The tool cable of a robot arm hangs in a loop near its middle wrist and could slip in between two links. Fingers could too. A guard is wanted round that joint. Distances run along the joint's axis from its centre.

- Fixed side: a painted barrel, 80 mm across, ending at 45. Its own neck, 79.5 mm across with a 3 mm blend, leaves square to the axis at 0.
- Turning side: a neck, 79.5 mm across, from 50 on. Beyond it a crosswise barrel comes as near as 60, and its short end reaches 62 mm out from the axis.
- The turning side swings a full turn each way and must not rub.
- Eight screws in the turning neck, at 55, must stay reachable with a hex key.
- The cable bundle is 10 mm thick.
- Nothing hard where a hand may be caught.
- 40 a year.

A hard ring could pinch, and would hide the screws at 55 mm. Soft polyurethane foam with a closed skin yields to a finger, and the hex key simply presses the rim aside.

The guard is a flaring collar from 27 to 58 mm, growing from 86 to 124 mm across, measured over its rounded edge. Its rim, 62.2 mm from the axis, is just level with the 62 mm end that swings by. It is a full circle, so the space in front of it doesn't narrow as the wrist turns. The rim stops 2 mm short of the crosswise barrel and has a 3 mm round edge.

The bore fits the fixed barrel up to 44 mm, where it is bonded. It then opens by 1.5 mm a side, clear of the turning neck. A cut of 43 mm radius lets it sit round the barrel's own neck.

Each collar is foamed in a shut two-part mould, parted round the rim, its widest line.

The part in OpenSCAD (millimetres):

```openscad
// Wrist guard.

$fn = 192;

BLEND = 3;
RING_GAP = 5;

// Wrist guard
guard_d = 130;
guard_start = 27;
guard_end = 58;
guard_lip = 3;
guard_edge = 3;
guard_gap = 1.5;
guard_bond = 0.04;

// Small joint
small_d = 80;
small_out = 50;
small_front = small_out - RING_GAP;

// Corners of the guard's bore: bonded to its joint's barrel, and clear of the neck that turns in it.
function guard_bore() =
    let (r = small_d / 2 + guard_bond)
    [
        [r + guard_gap + 0.5, guard_end],
        [r + guard_gap, small_front],
        [r, small_front - 1],
        [r, guard_start]
    ];

// The rounded rim, from the sloping outside to the flat end.
function guard_rim(steps = 32) =
    let (
        foot = small_d / 2 + guard_lip,
        slope = atan2(guard_end - guard_start, guard_d / 2 - foot),
        x = guard_d / 2 - guard_edge / tan(slope / 2),
        z = guard_end - guard_edge
    )
    [
        for (i = [0:steps])
            let (a = slope - 90 + (180 - slope) * i / steps)
            [x + guard_edge * cos(a), z + guard_edge * sin(a)]
    ];

module guard() {
    difference() {
        rotate_extrude()
            polygon(concat(
                guard_bore(),
                [[small_d / 2 + guard_lip, guard_start]],
                guard_rim()
            ));

        // round its own joint's neck
        rotate([0, 90, 0])
            cylinder(r = small_d / 2 + BLEND, h = guard_d);
    }
}

guard();
```
